Keep a pipe shear shut in the bag: a swinging latch at the tip of the fixed handle must hook the lever's end. Datum: the latch's pivot, handles shut, x toward the tips, y away from the lever, mm.

It turns on a 3.0 pin in a gap 6.9 wide. The gap's upper wall passes through (-11.4, 0.8), (-1.8, 6.6) and on along y = 6.6; its lower wall runs from (-10.7, -4.6) toward (18.5, -12.5). These walls stop the swing, about 34° between hooked and clear.

The lever's notch is 8.4 wide at its floor. Its floor runs from (6.3, -20.7) to (7.8, -19.3), faces away from the handle and ends outward in a lip 3 high.

A wave washer, 10 across and 1.25 high when free, should be squeezed to about 0.8 to hold the latch clear during work. The lever pulls with about 1 N. Thumbs free it, perhaps in gloves. 60,000 a year, outdoors.

The lever's 1 N pull is tiny, but the latch gets knocked in a bag and must keep its hook shape in the wet. Injection-moulded PA6 with 30% glass is stiff enough and cannot rust.

The hook ends in a barb that sits on the notch's floor behind the lip. The lever's own pull keeps it there, so no spring is needed. Squeezing the handles unloads it, and a push on the tab that reaches 37 mm from the pivot swings it clear.

The hub is 6.4 mm thick in the 6.9 mm gap. A seat 0.3 mm deep on its back face takes the wave washer and leaves it 0.8 mm. The bore is 3.2 mm for an easy turn.

Away from the hub the latch is 7 mm thick. Solid, it would sink and warp, so a slide cores a 2.4 mm channel from the hook's side, leaving walls of about 2 mm. A slanted rib on each face gives the thumb some hold.

The model, in CadQuery:

```python
"""Latch, drawn swung clear, its pivot along Z through the origin. Hooked, it is turned 34 degrees clockwise, seen from +Z."""

from math import radians, tan
import cadquery as cq

DRAFT = 1.5
CHEEK_Z = 12.5
LATCH_PIN_D = 3
SLIDE_DRAFT = 2
LATCH_Z = 3.2
LATCH_CORE_W = 2.4
WAVE_WASHER, WASHER_SINK = (10, 3.2, 0.15, 1.25), 0.3
LATCH = [(-9.5, -5, 1), (3.5, -6.9, 7), (11, -3.6, 14), (24.3, -5.7, 1.2), (23.6, -10.8, 1), (21.6, -12.2, 1), (19.2, -12.3, 0.7), (20.9, -14.5, 0.7),
         (27.3, -11.8, 3), (30.5, -6.6, 3), (38.3, -5.9, 0.8), (22.5, 2.8, 50), (6.5, 6.2, 20), (-3.8, 6.2, 6.2)]  # the barb on its finger
LATCH_HUB, LATCH_STEP = ((-2, 0), 11.5), 0.3
LATCH_RIB = ([(24.5, -0.5, 0), (31.3, -3.8, 1.2), (26.5, -7.2, 0)], 1.8, 0.5)
LATCH_CORE = [(-12, -30, 0), (-11, 3.8, 1), (6, 3.8, 20), (21.5, 0.8, 30), (31, -4.2, 0.8), (31.8, -30, 0)]


def path(corners, close=False):
    """Straight lines from corner to corner, joined by tangent arcs."""
    spots, ends = [cq.Vector(x, y, 0) for x, y, _ in corners], []
    for before, spot, after, (_, _, r) in zip(spots[-1:] + spots, spots, spots[1:] + spots[:1], corners):
        come, go = (spot - before).normalized(), (after - spot).normalized()
        back = r * (go - come).Length / (go + come).Length if r else 0
        ends.append((spot - come * back, spot + go * back, r))
    line = cq.Workplane("XY").moveTo(ends[0][1].x, ends[0][1].y)
    for start, end, r in ends[1:] + ends[:int(close)]:
        line = line.lineTo(start.x, start.y)
        if r:
            line = line.tangentArcPoint((end.x, end.y), relative=False)
    return line


def outline(corners):
    return path(corners, close=True).close()


def band(corners, width):
    """A strip with round ends along a line."""
    return path(corners).offset2D(width / 2)


def disc(at, r, z0, z1):
    """A round slab from z0 to z1, narrowing by the draft angle."""
    high = abs(z1 - z0)
    way = cq.Vector(0, 0, 1 if z1 > z0 else -1)
    return cq.Workplane(obj=cq.Solid.makeCone(r, r - high * tan(radians(DRAFT)), high, cq.Vector(*at, z0), way))


def latch_outside():
    line, wide, high = LATCH_RIB
    half = (
        outline(LATCH)
        .extrude(LATCH_Z + LATCH_STEP, taper=DRAFT)
        .faces(">Z").edges().fillet(0.4)
        .cut(disc(*LATCH_HUB, LATCH_Z + 1, LATCH_Z))
    )
    rib = band(line, wide).extrude(LATCH_STEP + high, taper=15).translate((0, 0, LATCH_Z))
    return (
        half.union(rib)
        .mirror("XY", union=True)
        .cut(cq.Workplane("XY").circle(LATCH_PIN_D / 2 + 0.1).extrude(CHEEK_Z, both=True))
        .cut(disc((0, 0), WAVE_WASHER[0] / 2 + 0.2, -LATCH_Z, -LATCH_Z + WASHER_SINK))
    )


def latch_channel():
    """The room of a slide that draws out along Y; LATCH_CORE_W is across Z at y = 0."""
    y0, y1 = -40, 10
    z0, z1 = (LATCH_CORE_W / 2 - y * tan(radians(SLIDE_DRAFT)) for y in (y0, y1))
    slide = cq.Workplane("YZ").polyline([(y0, -z0), (y1, -z1), (y1, z1), (y0, z0)]).close().extrude(50, both=True)
    return outline(LATCH_CORE).extrude(CHEEK_Z, both=True).intersect(slide)


result = latch_outside().cut(latch_channel())
```
